A rubber track is tensioned by pushing its front idler forward. The idler's fork sits on a sliding member, which is the part wanted here.

Fixed by the neighbours:

- It slides in a steel sleeve, 62 mm high and 42 mm wide inside, 130 mm long.
- At the normal setting the fork's rear wall is 40 mm ahead of the sleeve and the idler's axle 115 mm ahead, 15 mm above the sleeve's axis. From there it moves 20 mm forward and 35 mm back.
- A 15 mm thick steel block with an M16 thread closes its rear end and takes the tensioning screw. An anchor stands 80 mm behind the sleeve.

Loads: about 5 kN of belt pull lengthwise, and 1.9 kN upward at the axle when the front climbs a step. Sand gets into the sleeve. Quantity: 60 a year.

Standard rectangular tube, 60 × 40 × 3, fits the sleeve with 1 mm of play all round. That is loose enough to slide with paint and some sand in the gap. S235 will do, and the only work is two saw cuts; the fork and the threaded block are welded to the ends.

The length is 165 mm. At the normal setting it reaches from the fork to 5 mm short of the sleeve's rear end. Fully forward, 105 mm is still inside the sleeve to hold the idler straight. Fully back, the block stays 35 mm clear of the anchor, which leaves room for two nuts on the screw.

The tall side stands upright, because the step load bends it that way. 1.9 kN acting 135 mm ahead of the sleeve gives 257 N m and 30 MPa. The belt's 5 kN, acting 15 mm above the stem's axis, adds about 18 MPa.

The part in build123d (millimetres):

```python
"""Idler stem."""

from functools import cache
from build123d import *

TUBE, TUBE_WALL, TUBE_R = 40, 3, 5
STEM_W = 40
STEM_H = 60
STEM_X = (-35, 130)


def tube(length, width=TUBE, height=TUBE, wall=TUBE_WALL):
    """A hollow section along Z, about its middle."""
    with BuildPart() as stock:
        with BuildSketch():
            RectangleRounded(width, height, wall + TUBE_R - TUBE_WALL)
            RectangleRounded(width - 2 * wall, height - 2 * wall, TUBE_R - TUBE_WALL, mode=Mode.SUBTRACT)
        extrude(amount=length / 2, both=True)
    return stock.part


@cache
def make_idler_stem():
    return tube(STEM_X[1] - STEM_X[0], STEM_H, STEM_W)


result = make_idler_stem()
```
